The electrics of a driverless cart need a housing that stands on the battery tray. A separate cover will close its top and its left and right sides.

Datum: the middle of the footprint, on the tray.
- Batteries stand left and right, 239 mm apart; the cover's sides must fit in too. The tray is 253 mm long.
- M5 screws go down through the tray into the welded frame at ±114 mm lengthwise and ±103 mm across, with 0.7 mm of stray. The tray is flat.
- Inside: a mounting rail 156 mm long (two M4, 144 mm apart) with devices up to 99 mm deep and 96 mm high; two motor drivers (each two M4, 98 mm apart); a circuit board of 160 x 80 mm (six M3, 75 x 70 mm grid).
- Cables enter at front and rear, 40 mm either side of the middle and 108 mm up, through grommets for 25 mm holes.
- Fitters work in it on the cart. Dry hall, IP20. 40 a year.

Since the cover closes the sides, the box can be a simple U: floor, front wall and rear wall from one laser-cut blank. With the cover off, fitters reach in from above. It is 232 mm wide, which leaves 3.5 mm each side for the cover, and 250 mm long.

The sheet is 5052 aluminium, 2 mm thick: it folds without cracking, suits the grommets and spreads the drivers' heat. Black powder coat finishes it.

Rail and drivers share the rear half, and the board lies crosswise in front. All are held by clinched studs and standoffs, whose heads stay flush, so the floor lies flat on the tray. The four tray holes are 6.5 mm for the stray.

The walls are 128 mm high, room for 96 mm devices with wires above. Each turns in at the top by an 18 mm flange, 150 mm wide. It stiffens the wall and carries clinch nuts for the cover.

The laser leaves the cut edges of walls and flanges sharp, and fitters' hands pass them. So the sheet's whole outline is broken by 0.3 mm on both faces before the box is coated.

The part in CadQuery (millimetres):

```python
"""Control box."""

import cadquery as cq

FRAME_HOLE = 6.5  # for M5 screws into the welded frame, whose holes stray by 0.7
EDGE_BREAK = 0.3  # chamfer on the cut edges that a hand meets
BEARER_X = 114  # either side of the batteries' middle
BOX_T = 2
BOX_L = 250
BOX_W = 232
BOX_H = 128
BOX_FLANGE = (18, 150)
BOX_SCREW_Y, LID_SCREWS, BOX_PORT_Y, BOX_PORT_Z = 103, (BOX_L - 20, 110), 40, 108
RAIL_AT = (-52, -36)
RAIL_SCREWS = 144
DRIVER_X = -48
DRIVER_Y = (94, 58)
DRIVER_SCREWS = 98
MAIN_BOARD_X = 62
MAIN_BOARD_HOLES = [(75 * i, 35 * j) for i in (-1, 0, 1) for j in (-1, 1)]
BIG_GROMMET = (25, 19, 31, BOX_T)
SIDES = (1, -1)  # left, right

RAIL_HOLES = [(RAIL_AT[0], RAIL_AT[1] + s * RAIL_SCREWS / 2) for s in SIDES]
DRIVER_HOLES = [(DRIVER_X + s * DRIVER_SCREWS / 2, y) for y in DRIVER_Y for s in SIDES]
BOARD_HOLES = [(MAIN_BOARD_X + y, x) for x, y in MAIN_BOARD_HOLES]
BOX_PORTS = [(j * BOX_PORT_Y, BOX_PORT_Z) for j in SIDES]

t = BOX_T
r = 2 * t  # outside of the bends; the inside is t
wall, top = BOX_L / 2, BOX_H - 2 * t

box = (
    cq.Workplane("XZ")
    .moveTo(-wall, top)
    .lineTo(-wall, r)
    .tangentArcPoint((r, -r))
    .lineTo(wall - r, 0)
    .tangentArcPoint((r, r))
    .lineTo(wall, top)
    .lineTo(wall - t, top)
    .lineTo(wall - t, r)
    .tangentArcPoint((-t, -t))
    .lineTo(-wall + r, t)
    .tangentArcPoint((-t, t))
    .lineTo(-wall + t, top)
    .close()
    .extrude(BOX_W / 2, both=True)
    .faces(">Z or |Y")
    .edges()
    .chamfer(EDGE_BREAK)
)

# flanges for the lid
flange = (
    cq.Workplane("XZ")
    .moveTo(wall, BOX_H / 2)
    .lineTo(wall, BOX_H - r)
    .tangentArcPoint((-r, r))
    .lineTo(wall - BOX_FLANGE[0], BOX_H)
    .lineTo(wall - BOX_FLANGE[0], BOX_H - t)
    .lineTo(wall - r, BOX_H - t)
    .tangentArcPoint((t, -t))
    .lineTo(wall - t, BOX_H / 2)
    .close()
    .extrude(BOX_FLANGE[1] / 2, both=True)
    .faces("|Y or <X or <Z")
    .edges()
    .chamfer(EDGE_BREAK)
)
box = box.union(flange).union(flange.mirror("YZ"))

frame_holes = cq.Workplane("XY").rarray(2 * BEARER_X, 2 * BOX_SCREW_Y, 2, 2).circle(FRAME_HOLE / 2).extrude(t)
studs = cq.Workplane("XY").pushPoints(RAIL_HOLES + DRIVER_HOLES).circle(4 / 2).extrude(t)  # clinch studs M4
standoffs = cq.Workplane("XY").pushPoints(BOARD_HOLES).circle(4.2 / 2).extrude(t)  # clinch standoffs M3
nuts = cq.Workplane("XY", origin=(0, 0, BOX_H - t)).rarray(*LID_SCREWS, 2, 2).circle(5.4 / 2).extrude(t)  # clinch nuts M4
ports = cq.Workplane("YZ").pushPoints(BOX_PORTS).circle(BIG_GROMMET[0] / 2).extrude(BOX_L, both=True)

result = box.cut(frame_holes).cut(studs).cut(standoffs).cut(nuts).cut(ports)
```
